We need an end cover for the wrist-tilt reducer of a painting robot. It keeps solvent and overspray off the reducer, and it swings with the wrist, so weight counts.

Zero is the outer face of the reducer's flange, 186 mm across. From it a spigot of 146 mm stands out 14 mm, closed at its end.

Sixteen M6 screws on a 168 circle hold the reducer to the wrist and pass through your part as well. The first is at 16°, the rest every 22.5°. Each is drawn to 9 kN and has a hardened washer, 11 mm across. At 4.75° on the same circle a 6 mm pin must pass, to set the axis to zero.

The joint gets liquid sealant. Build 300 a year.

The screws decide the flange, because their full preload passes through it. Under one washer the area is π/4 × (11² − 6.6²) = 61 mm², so 9 kN presses with 148 MPa. 6061-T6 bears that and is light, so I turn the cap from it.

The flange is 186 mm across and 5 mm thick, with sixteen 6.6 mm holes. The cup behind it is 154 mm outside: the washers reach in to a radius of 78.5 and the cup ends at 77, which leaves 1.5 mm.

Inside, a 146 mm bore fits over the spigot and centres the cap. It is 17 mm deep, 3 mm more than the spigot, so the flange seats first. Side wall and end wall are both 4 mm.

The pin's hole lies midway between two screws. Only the screws clock the cap, and their 6.6 mm holes let it turn by 0.3 mm either way, which would shut the pin out of a reamed 6 mm hole. So I drill it 7 mm: the pin then has 0.5 mm all round, 0.2 mm more than the cap can turn. The reducer's own hole behind it guides the pin. After drilling, the cap is tumbled and conversion-coated.

The part in build123d (millimetres):

```python
"""J5 cap. Its axis is Y, and it stands out towards +Y; the brief's zero, the outer face of the reducer's flange, lies at y = 72. Angles run from +X towards +Z."""

import math
from typing import NamedTuple
from build123d import *

SHOULDER_X, SHOULDER_Z = -150, 565
UPPER_ARM = 1150
AXIS = (0, 0)
SHOULDER = (SHOULDER_X, SHOULDER_Z)
STOCK = 3
LEAD_IN = 0.5
LAND_CUTTER = (45, 4, 9)  # diameter, width and neck of the disc that cuts behind flanges
PILOT_PLAY = 0.06
PLUG_THREAD = 13.16
PITCH = {3: 0.5, 4: 0.7, 5: 0.8, 6: 1, 8: 1.25, 10: 1.5, 12: 1.75, PLUG_THREAD: 1.337, 14: 2, 16: 2, 20: 2.5, 24: 3}
CLEARANCE = {3: 3.4, 4: 4.5, 5: 5.5, 6: 6.6, 8: 9, 10: 11, 12: 13.5, 14: 15.5, 16: 17.5, 20: 24}
HEAD = {3: 5.5, 4: 7, 5: 8.5, 6: 10, 8: 13, 10: 16, 12: 18, 14: 21, 16: 24, 20: 30}  # ISO 4762
WASHERS = {6: (11, 1.6), 8: (15, 1.6)}  # ISO 7092, hardened and captive: outside, thickness
DRILL_POINT = 140


class Side(NamedTuple):
    """A way to look at a piece: points are (u, v), levels run along w, and sign says from which end."""
    u: tuple
    v: tuple
    w: tuple
    sign: int
    origin: tuple = (0, 0, 0)

    @property
    def out(self):
        return Vector(self.w) * self.sign

    @property
    def back(self):
        return self._replace(sign=-self.sign)

    def at(self, level, point=AXIS):
        return Vector(self.origin) + Vector(self.u) * point[0] + Vector(self.v) * point[1] + Vector(self.w) * level

    def sheet(self, level):
        return Plane(self.at(level), x_dir=self.u, z_dir=Vector(self.u).cross(Vector(self.v)))

    def place(self, level, point=AXIS, turn=0):
        return Plane(self.at(level, point), x_dir=self.u, z_dir=self.out).location * Rot(0, 0, turn)


TOP = Side((1, 0, 0), (0, 1, 0), (0, 0, 1), 1)
RIGHT = Side((1, 0, 0), (0, 0, 1), (0, 1, 0), 1)
REAR = Side((0, 1, 0), (0, 0, 1), (1, 0, 0), 1)
BOTTOM = TOP.back
LEFT = RIGHT.back


class Holes(NamedTuple):
    """Holes from level inward: "through", "flat" bottomed, "reamed", "tapped" blind or "tapped through"."""
    side: Side
    points: list
    level: float
    d: float
    depth: float
    kind: str = "through"


class Seat(NamedTuple):
    """A round recess from top down to floor, cut round a cast hole of diameter cored; lead is the width and angle of its chamfer."""
    side: Side
    centre: tuple
    d: float
    top: float
    floor: float
    cored: float = 0
    lead: tuple = (LEAD_IN, 45)


class Flat(NamedTuple):
    """A cast pad that is faced down to level; band is the width of its metal, if it is a rim, and walls the edges that metal stands beside."""
    side: Side
    outline: list
    level: float
    band: float = 0
    walls: tuple = ()


class Land(NamedTuple):
    """Bare seats for screws behind a flange: a disc comes in at level, as near to centre as radius, and runs along each arc (from, to)."""
    side: Side
    centre: tuple
    level: float
    radius: float
    arcs: list


class Screws(NamedTuple):
    """Socket screws that bear at level head, with or without a captive washer, and enter their thread at level joint."""
    side: Side
    points: list
    d: int
    length: int
    head: float
    joint: float
    washer: bool = False

    @property
    def grip(self):
        return abs(self.head - self.joint)

    def places(self):
        return [self.side.place(self.head, point) for point in self.points]

    def clear(self):
        return Holes(self.side, self.points, self.head, CLEARANCE[self.d], self.grip)

    def passed(self, sheet):
        return Holes(self.side, self.points, self.joint, CLEARANCE[self.d], sheet)

    def behind(self, sheet):
        return [self.side.back.place(self.joint - self.side.sign * sheet, point) for point in self.points]

    def sunk(self, depth):
        return Holes(self.side, self.points, self.head + self.side.sign * depth, WASHERS[self.d][0] + 2.5 if self.washer else HEAD[self.d] + 1.5, depth, "flat")

    def tapped(self, through=0):
        return Holes(self.side, self.points, self.joint, self.d, through or self.length - self.grip + 2 * PITCH[self.d], "tapped through" if through else "tapped")


class Round(NamedTuple):
    """A turned piece: outside and inside are steps of (diameter, from, to), with rising levels; a cone spans any gap between two steps."""
    side: Side
    outside: list
    inside: list = []


class Reducer(NamedTuple):
    """Outside steps of case, carrier and input; race is where the main bearings lie, and ring the pilot's O-ring."""
    side: Side
    case: list
    carrier: list
    input: list
    bore: float
    race: tuple
    ring: tuple
    ratio: int


def polar(radius, angle, centre=AXIS):
    return centre[0] + radius * math.cos(math.radians(angle)), centre[1] + radius * math.sin(math.radians(angle))


def circle_of(count, d, first=0, centre=AXIS):
    return [polar(d / 2, first + 360 * k / count, centre) for k in range(count)]


def moved(points, by):
    return [(u + by[0], v + by[1], *rest) for u, v, *rest in points]


def grown(outline, by):
    """The outline with each edge moved outward; by is one size, or one for each edge."""
    count = len(outline)
    by = by if isinstance(by, list) else [by] * count
    edges = list(zip(outline, outline[1:] + outline[:1]))
    way = math.copysign(1, sum(a[0] * b[1] - a[1] * b[0] for a, b in edges))
    normals = [(way * (b[1] - a[1]) / math.dist(a[:2], b[:2]), way * (a[0] - b[0]) / math.dist(a[:2], b[:2])) for a, b in edges]
    corners = []
    for k, (u, v, radius) in enumerate(outline):
        (a, b), (c, d), p, q = normals[k - 1], normals[k], by[k - 1], by[k]
        det = a * d - b * c
        change = max(p, q) * math.copysign(1, det * way)
        corners.append((u + (p * d - q * b) / det, v + (a * q - c * p) / det, max(radius + change, min(radius, 4))))
    return corners


BASE_TOP = 157
TURRET_UNDER = 265
DOG_RADIUS = 192
RING_FACE = -5
J3 = Reducer(RIGHT, [(220, -156, -138), (268, -138, -100), (220, -100, -88)], [(196, -163, -90)], [(78, -156, -86)], 56, (-132, -108), (220, -94), 37)
NOSE_FACE = -180
J2_LUG = [(167, -60, 0), (203, -60, 0), (203, -8, 3), (167, -8, 3)]
J3_LUG = [(141, -168, 0), (181, -168, 0), (179, -102.5, 3), (144, -102.5, 3)]
TUBE_SEAL = (30, 52, 7)
J4 = Reducer(REAR, [(162, -240, -196), (190, -196, NOSE_FACE), (150, NOSE_FACE, -172)], [(124, -246, -174)], [(72, -238, -160)], 32, (-234, -186), (150, -176), 50)
REAR_COLLAR = Round(REAR, [(112 - PILOT_PLAY, -296, -291), (162, -291, -242)], [(104, -296, -262), (TUBE_SEAL[1], -262, -255), (44, -255, -246), (124, -246, -242)])
J5_CASE_SCREWS = Screws(RIGHT, circle_of(16, 168, 16), 6, 30, 77, 60, washer=True)
J5_CAP = Round(RIGHT, [(186, 72, 77), (154, 77, 93)], [(146, 72, 89)])
HEAD_RING_Y = (46, 60)
HEAD_FRONT = -129
J6 = Reducer(REAR, [(126, -156, -136), (152, -136, HEAD_FRONT), (88, HEAD_FRONT, -122)], [(32, -160, -154), (78, -154, -123)], [(32, -152, -126.5), (12, -126.5, -110.5)], 0, (-148, -132), (88, -125.2), 33)
ZERO_PIN, J1_ZERO, J2_ZERO, J3_ZERO, J5_ZERO = 6, [polar(DOG_RADIUS, 70)], [(0, 175)], [(0, -119)], [polar(84, 4.75)]
ZERO_HOLES = {name: Holes(side, points, level, ZERO_PIN, depth, "reamed") for name, (side, points, level, depth) in {
    "J1 turret": (BOTTOM, J1_ZERO, TURRET_UNDER, 14), "J1 base": (TOP, J1_ZERO, BASE_TOP, 7),
    "J2 turret": (LEFT, moved(J2_ZERO, SHOULDER), RING_FACE, 36), "J2 arm": (RIGHT, J2_ZERO, J2_LUG[-1][1], 6),
    "J3 arm": (BOTTOM, J3_ZERO, UPPER_ARM - J3_LUG[1][0] + 1, 38), "J3 case": (BOTTOM, J3_ZERO, -J3.case[1][0] / 2, 3.5),
    "J4 case": (RIGHT, [(-228, 0)], J4.case[0][0] / 2, 7), "J4 collar": (RIGHT, [(-254, 0)], REAR_COLLAR.outside[1][0] / 2, 7),
    "J5 cap": (RIGHT, J5_ZERO, J5_CASE_SCREWS.head, 18), "J5 head": (RIGHT, J5_ZERO, HEAD_RING_Y[1], 15), "J5 body": (RIGHT, J5_ZERO, 43, 5),
    "J6 case": (RIGHT, [(-146, 0)], J6.case[0][0] / 2, 7),
}.items()}


def drawn(plane, outline):
    """The sketch of an outline on a plane."""
    turns = []
    for before, corner, after in zip(outline[-1:] + outline[:-1], outline, outline[1:] + outline[:1]):
        point, radius = Vector(corner[:2]), corner[2]
        back, on = (Vector(before[:2]) - point).normalized(), (Vector(after[:2]) - point).normalized()
        half = math.radians(back.get_angle(on)) / 2
        middle = point + (back + on).normalized() * (radius / math.sin(half) - radius) if radius else point
        turns.append((point + back * (radius / math.tan(half)), middle, point + on * (radius / math.tan(half))))
    with BuildSketch(plane) as sketch:
        with BuildLine():
            for turn, following in zip(turns, turns[1:] + turns[:1]):
                if (turn[0] - turn[2]).length > 1e-4:
                    ThreePointArc(*turn)
                if (turn[2] - following[0]).length > 1e-4:
                    Line(turn[2], following[0])
        make_face()
    return sketch.sketch


def edges_at(part, side, level):
    depth = side.at(level).dot(Vector(side.w))
    return [edge for edge in part.edges() if all(abs((edge @ t).dot(Vector(side.w)) - depth) < 1e-3 for t in (0, 0.5, 1))]


def slab(side, outline, start, end, edge=0, foot=0, draft=0):
    """An outline extruded from start to end, narrowing by draft, with its edges rounded at the end and at the foot."""
    with BuildPart() as part:
        if draft:
            loft([drawn(side.sheet(start), outline), drawn(side.sheet(end), grown(outline, -abs(end - start) * math.tan(math.radians(draft))))], ruled=True)
        else:
            extrude(drawn(side.sheet(start), outline), end - start, dir=side.w)
        for level, radius in ((end, edge), (start, foot)):
            if radius:
                fillet(edges_at(part, side, level), radius)
    return part.part


def revolved(side, profile, centre=AXIS):
    """A profile of (radius, level, rounding) turned about the side's axis through centre."""
    origin = side.at(0, centre)
    with BuildPart() as part:
        revolve(drawn(Plane(origin, x_dir=side.u, z_dir=Vector(side.u).cross(Vector(side.w))), profile), Axis(origin, side.w))
    return part.part


def contour(steps, way, lead=LEAD_IN):
    """(radius, level) along steps, with a lead-in on each edge that stands out; way is 1 outside and -1 inside."""
    points = []
    for k, (d, start, end) in enumerate(steps):
        r = d / 2
        if start == end:
            points.append((r, start))
            continue
        free = [j < 0 or j == len(steps) or (level in steps[j][1:] and way * (d - steps[j][0]) > 2 * lead) for j, level in ((k - 1, start), (k + 1, end))]
        points += [(r - way * lead, start), (r, start + lead)] if free[0] and lead else [(r, start)]
        points += [(r, end - lead), (r - way * lead, end)] if free[1] and lead else [(r, end)]
    return points


def bore_contour(piece):
    """The inside of a turned piece; a blind end has no lead-in."""
    points, (d, start, _), (last, _, end) = contour(piece.inside, -1), piece.inside[0], piece.inside[-1]
    if start > piece.outside[0][1]:
        points[:2] = [(d / 2, start)]
    if end < piece.outside[-1][2]:
        points[-2:] = [(last / 2, end)]
    return points


def filled(side, points, centre=AXIS):
    return revolved(side, [(r, level, 0) for r, level in [(0, points[0][1]), *points, (0, points[-1][1])]], centre)


def turn(piece):
    add(filled(piece.side, contour(piece.outside, 1)))
    if piece.inside:
        remove(filled(piece.side, bore_contour(piece)))


def remove(*shapes):
    add(list(shapes), mode=Mode.SUBTRACT)


def drilled(holes):
    """Diameter and full depth of the drill that opens these holes."""
    if holes.kind.startswith("tapped"):
        return round(holes.d - PITCH[holes.d], 1), holes.depth + (2 * PITCH[holes.d] if holes.kind == "tapped" else 0)
    return (round(holes.d - 0.3, 1), holes.depth + 0.5) if holes.kind == "reamed" else (holes.d, holes.depth)


def cutters(cut):
    """The room that a machined feature takes out."""
    side = cut.side
    if isinstance(cut, Flat):
        return [slab(side, grown(cut.outline, 0.6), cut.level, cut.level + side.sign * (STOCK + 0.5))]
    if isinstance(cut, Seat):
        r, width, slope = cut.d / 2, cut.lead[0], math.tan(math.radians(cut.lead[1]))
        return [filled(side, [(r, cut.floor), (r, cut.top - side.sign * width / slope), (r + width + 0.2 * slope, cut.top + side.sign * 0.2)], cut.centre)]
    if isinstance(cut, Land):
        d, width, _ = LAND_CUTTER
        with BuildPart() as part:
            with BuildSketch(side.sheet(cut.level)):
                for start, end in cut.arcs:
                    if start == end:
                        with Locations(polar(cut.radius + d / 2, start, cut.centre)):
                            Circle(d / 2)
                    elif end - start < 360:
                        SlotArc(Edge.make_three_point_arc(*(polar(cut.radius + d / 2, angle, cut.centre) for angle in (start, (start + end) / 2, end))), d)
                    else:
                        with Locations(cut.centre):
                            Circle(cut.radius + d)
                            Circle(cut.radius, mode=Mode.SUBTRACT)
            extrude(amount=width, dir=-side.out)
        return part.part.solids()
    profile = [(0, 0, 0), (cut.d / 2, 0, 0), (cut.d / 2, -cut.depth, 0)]
    d, depth = drilled(cut)
    if depth > cut.depth:
        profile += [(d / 2, -cut.depth, 0), (d / 2, -depth, 0), (0, -depth - d / 2 / math.tan(math.radians(DRILL_POINT / 2)), 0)]
    else:
        profile += [(0, -depth, 0)]
    hole = revolved(TOP, profile)
    return [side.place(cut.level, point) * hole for point in cut.points]


def machine(cuts):
    if cuts:
        remove(*(cutter for cut in cuts for cutter in cutters(cut)))


CAP_PIN_PLAY = 1  # on the zero pin's diameter, as only the screws clock the cap; the reducer's hole guides the pin
J5_CAP_CUTS = [J5_CASE_SCREWS._replace(joint=J5_CAP.outside[0][1]).clear(), ZERO_HOLES["J5 cap"]._replace(d=ZERO_PIN + CAP_PIN_PLAY, kind="through")]
piece = J5_CAP
cuts = J5_CAP_CUTS

with BuildPart() as part:
    turn(piece)
    machine(cuts)

result = part.part
```
